We need the frame of a vacuum's filter cassette, which users lift out of the dust bin and replace whole. Air rises through it.

Measure heights from the four ribs that it stands on, and y rearward from the bin's front wall at the sealing height.
- The bin is 148.5 × 83.8 mm inside. The ribs reach in to x ±69.8, at y 14.6 and 70.6.
- From below it holds mesh 0.3, foam 2, and a pleated pack 6.2 thick, 139.8 × 71.4.
- Clean air leaves through the front wall, x −50 to 20, height 6 to 13.
- A soft seal, moulded on later, closes a gap of 1 to 2 mm to the bin below that window.
- Four feet of the bin's lid, each 10 long, come down to 15.1, at x ±69.8 to 71.2 and centred on y 28.6 and 64.6. The lid's underside is at 21.2.
- A corner clip with a 2.5 mm hole, 3.5 deep, sits at x −66, y 6.6.

A blocked pack is pushed up with 40 N. First-year quantity: 60,000.

Dirty and clean air must part below the outlet window, so the frame has two outlines. Its flange fills the bin to within 1.6 mm and ends at a height of 5.5, where the seal goes. Above that the front wall stands about 5 mm back from the bin's. Clean air passes over this wall and down to the window.

ABS is stiff enough and bonds to both the seal and the pack's glue. The mould parts at the top of the flange.

The floor is 1.5 mm thick with four windows of 31 × 65 mm. The 3 mm bars between them carry the mesh and foam. The side walls end at 15 mm, 0.1 under the lid's feet. These hold the whole cassette, on which the suction acts out to the bin's walls: 40 N × (148.5 × 83.8) / (139.8 × 71.4) = 50 N. Its middle lies at y 41.9, so each front foot takes about 16 N and each rear one 9 N.

A round tab, 22 mm wide, rises from the front wall for two fingers and ends 0.5 mm under the lid. A 2.3 mm peg locates the clip. The thick front of the flange is hollowed from below to keep its walls even.

The part in CadQuery (millimetres):

```python
"""Filter frame. Z points up and Y forward: the ribs' tops lie at z = 51, and the inside of the bin's front wall, at the sealing height, at y = -7.43."""

import math
import cadquery as cq

CASE_WALL = 1.5
DRAFT = 0.6  # degrees
SEAT = 3
BIN = (-76, 76, -93, -4.5)
BIN_FLANGE = 71.7
BIN_SLOPE = 5
FILTER_LOW = 51
FILTER_SEAL = 56.5
FILTER_TOP = 66
FILTER_FRONT = (-15.8, -12.6)
FILTER_TAB_W = 22
FILTER_TAB_TOP = 71.7
CLIP_PEG = (-66, -14)
CLIP_PEG_R = 1.15


def grown(box, by):
    return box[0] - by, box[1] + by, box[2] - by, box[3] + by


def lean(depth):
    return depth * math.tan(math.radians(DRAFT))


def drafted(start, end, x0, x1, y0, y1, r):
    """A block with rounded corners that narrows from start to end."""
    profile = cq.Sketch().rect(x1 - x0, y1 - y0).vertices().fillet(r)
    return (
        cq.Workplane("XY", origin=((x0 + x1) / 2, (y0 + y1) / 2, start))
        .placeSketch(profile)
        .extrude(end - start, taper=DRAFT)
    )


def bin_face(z):
    """Where the outside of the bin's front wall lies at a height; it leans back toward the bottom."""
    return BIN[3] - (BIN_FLANGE - z) * math.tan(math.radians(BIN_SLOPE))


def bin_box(inset=0, z=BIN_FLANGE):
    return *grown(BIN, -inset - lean(BIN_FLANGE - z))[:3], bin_face(z) - inset


def filter_room():
    return *bin_box(6.2, FILTER_SEAL)[:3], FILTER_FRONT[0]


def make_filter_frame():
    """The HEPA pack is potted in it over the foam and the mesh; the cassette is lifted out by its tab and changed whole.
    Above the seal its front wall stands back, and the clean air passes down before it to the bin's outlet."""
    x0, x1, y0, y1 = grown(filter_room(), -3)
    step, (back, front), half = (x1 - x0 + 3) / 4, FILTER_FRONT, FILTER_TAB_W / 2

    windows = (
        cq.Workplane("XY", origin=((x0 + x1) / 2, (y0 + y1) / 2, FILTER_LOW - 0.1))
        .rarray(step, 1, 4, 1)
        .rect(step - 3, y1 - y0)
        .extrude(CASE_WALL + 0.2)
        .edges("|Z")
        .fillet(2)
    )
    tab_sides = (
        cq.Workplane("XY", origin=(0, (back + front) / 2, FILTER_TOP))
        .rect(40, front - back - 1)
        .extrude(FILTER_TAB_TOP + 1 - FILTER_TOP, taper=DRAFT)
    )
    tab = (
        cq.Workplane("XZ", origin=(0, front, 0))
        .moveTo(-half, FILTER_TOP)
        .threePointArc((0, FILTER_TAB_TOP), (half, FILTER_TOP))
        .close()
        .extrude(front - back)
        .intersect(tab_sides)
    )
    peg = cq.Workplane("XY", origin=(*CLIP_PEG, FILTER_TOP)).circle(CLIP_PEG_R).extrude(SEAT)

    return (
        drafted(FILTER_SEAL, FILTER_LOW, *bin_box(3.2, FILTER_SEAL), 1)
        .union(drafted(FILTER_SEAL, FILTER_TOP, *bin_box(3.8, FILTER_SEAL)[:3], front, 2))
        .cut(drafted(FILTER_TOP, FILTER_LOW + CASE_WALL, *grown(filter_room(), 0.45), 1))
        .cut(windows)
        .cut(drafted(FILTER_LOW, FILTER_SEAL - CASE_WALL, x0 - 3.5, x1 + 3.5, back + 2.2, front + 1.8, 1))
        .union(tab)
        .union(peg)
    )


result = make_filter_frame()
```
